Stones fly back from our tiller at up to 28 m/s and hit the barrels of the two tilt cylinders. Each barrel needs a shield on its exposed front.

Measure along the barrel from its base pin, and outward from its axis. The barrel is 130 mm in diameter and ends at 620 mm. A valve block stands on the same front side up to 122 mm. Two band clamps, 131.6 mm across, sit at 150 and 555 mm. On the front are two round studs, 26 mm in diameter, at 230 and 480 mm. They end 84 mm from the axis and have M10 threads facing outward.

The rod and the valve block must stay free. Crews take the shield off to reach the clamps. The whole assembly swings with the arm, in mud and rain. 24 a year.

The shield should keep stones from striking the barrel itself, where a dent would jam the piston. It rests only on the two studs and stands clear everywhere else. The force of a blow still reaches the barrel's wall, but through the studs' 26 mm feet and not at the stone's point.

It is a channel of 4 mm S355, laser-cut and bent twice. It measures 146 mm outside and 138 mm inside, which leaves 4 mm to each side of the barrel and just over 3 mm at the clamps. The front lies on the studs at 84 mm, 19 mm off the barrel, so it can dent before it touches. The flanges reach back to 35 mm from the axis and cover the barrel's shoulders.

It runs from 135 to 605 mm: 13 mm clear of the valve block and 15 mm short of the barrel's end. Two 11 mm holes take the M10 bolts, so it comes off with one spanner. How large a stone it stops remains to be tested.

The part in FreeCAD (millimetres):

```python
"""Cylinder guard."""

import FreeCAD as App
import Part
from FreeCAD import Vector
from math import cos, radians

CLEAR = {4: 4.5, 6: 6.6, 8: 9, 10: 11, 12: 13.5, 16: 17.5, 20: 21, 22: 24, 24: 26}
TILT_RAM_OUTER = 130
RAM_GUARD_BOLTS = (230, 480)
RAM_GUARD_Y = 84


def bent_line(x, bottom, top, r, z):
    """Up one side, across the top and down the other, with rounded corners."""
    c = r * (1 - cos(radians(45)))
    return [
        Part.LineSegment(Vector(x, bottom, z), Vector(x, top - r, z)).toShape(),
        Part.Arc(Vector(x, top - r, z), Vector(x - c, top - c, z), Vector(x - r, top, z)).toShape(),
        Part.LineSegment(Vector(x - r, top, z), Vector(r - x, top, z)).toShape(),
        Part.Arc(Vector(r - x, top, z), Vector(c - x, top - c, z), Vector(-x, top - r, z)).toShape(),
        Part.LineSegment(Vector(-x, top - r, z), Vector(-x, bottom, z)).toShape(),
    ]


def band(x, bottom, top, r, t, z):
    """The section of a bent sheet; its thickness lies to the inside."""
    outside = bent_line(x, bottom, top, r, z)
    inside = bent_line(x - t, bottom, top - t, r - t, z)
    left = Part.LineSegment(Vector(-x, bottom, z), Vector(t - x, bottom, z)).toShape()
    right = Part.LineSegment(Vector(x - t, bottom, z), Vector(x, bottom, z)).toShape()
    return Part.Face(Part.Wire([*outside, left, *inside[::-1], right]))


x, top = TILT_RAM_OUTER / 2 + 8, RAM_GUARD_Y + 4
part = band(x, 35, top, 10, 4, 135).extrude(Vector(0, 0, 470))
for z in RAM_GUARD_BOLTS:
    part = part.cut(Part.makeCylinder(CLEAR[10] / 2, top + 1, Vector(0, 0, z), Vector(0, 1, 0)))

result = part
Part.show(result)
```
